A parachute is packed in this barrel and shot out of it by gas at 1 bar. Measure up from the shoulder of the metal base, which has a 14 mm high cup, 109.2 mm across, for bonding. A piston starts on the cup. Its 2 mm crown carries the packed canopy, 233.3 mm high, and the lid's flange must lie on the barrel's mouth just as the canopy touches it. Piston and lid are 108.4 mm across and carry O-rings 110.7 mm across when fitted, which need a smooth bore of 109.6 mm. Two legs of 4 mm cord leave at opposite sides of the mouth, below tongues on the lid that are 4.4 mm wide and 9 mm deep. Outside, the foot stands in a 113 mm seat. It lives outdoors, and 40 are needed each year.

The bore matters most, because the piston's ring has to seal and slide along it. A laminate tube wound on a ground mandrel gets its bore from the mandrel, so only its mouth has to be machined inside. Phenolic laminate is light, and lacquer protects it from weather.

The wall is 1.2 mm, which makes the outside 112 mm and leaves 0.5 mm a side in the seat. Hoop stress at 1 bar is 0.1 × 54.8 / 1.2 = 4.6 MPa. The length adds up from cup, piston crown and canopy: 14 + 2 + 233.3 = 249.3 mm.

The tube is sawn to length. The mouth is then eased by 0.6 mm over a depth of 1.6 mm, so the O-rings enter the mouth without being cut. Two open notches, 5 mm wide and 14 mm deep, let the cords out. They leave 5 mm below the lid's tongues for the 4 mm cord. The piston's ring is 0.55 mm a side larger than the bore, so it swells into the notches on its way down. Sharp inner edges could cut it at their lower ends, and a cut ring leaks the gas that has to shoot the parachute out. The notches' inner edges are therefore eased like the mouth, by 0.6 mm over 1.6 mm at the lower ends and over about 2 mm at the sides, and smoothed.

The part in OpenSCAD (millimetres):

```openscad
// Canister tube.

$fn = 96;

LID_TOP = 65;
COVER_PLAY = 0.1;
CAN_D = 112;
CAN_WALL = 1.2;
CAN_TOP = 327.5;
CAN_BORE = CAN_D - 2 * CAN_WALL;
COLLAR_Z = LID_TOP + COVER_PLAY;
COLLAR_FLOOR = 3.1;
CAN_BOSS_H = 10;
NOTCH_W = 5;
NOTCH_DEPTH = 14;
CAN_LEAD_IN = [0.6, 1.6];
CAN_BASE_Z = COLLAR_Z + COLLAR_FLOOR;
CAN_Z = CAN_BASE_Z + CAN_BOSS_H;
CAN_H = CAN_TOP - CAN_Z;

// slot along z, centred on the origin, with its axis along x
module notch_slot() {
    hull()
        for (side = [-1, 1])
            translate([0, 0, side * (NOTCH_DEPTH - NOTCH_W / 2)])
                rotate([0, 90, 0])
                    children();
}

module tube() {
    difference() {
        // lead-in for the O-rings; two open notches let the bridle out
        rotate_extrude($fn = 360)
            polygon([
                [CAN_BORE / 2, 0],
                [CAN_D / 2, 0],
                [CAN_D / 2, CAN_H],
                [CAN_BORE / 2 + CAN_LEAD_IN[0], CAN_H],
                [CAN_BORE / 2, CAN_H - CAN_LEAD_IN[1]]
            ]);
        translate([0, 0, CAN_H])
            notch_slot()
                cylinder(h = 2 * CAN_D, d = NOTCH_W, center = true);

        // the notches' inner edges are eased like the mouth, so that they don't cut the piston's O-ring; each cut runs on past the curved bore
        for (side = [0, 1])
            mirror([side, 0, 0])
                translate([CAN_BORE / 2 - CAN_LEAD_IN[0], 0, CAN_H])
                    notch_slot()
                        cylinder(
                            h = 3 * CAN_LEAD_IN[0],
                            r1 = NOTCH_W / 2 + 2 * CAN_LEAD_IN[1],
                            r2 = NOTCH_W / 2 - CAN_LEAD_IN[1]
                        );
    }
}

tube();
```
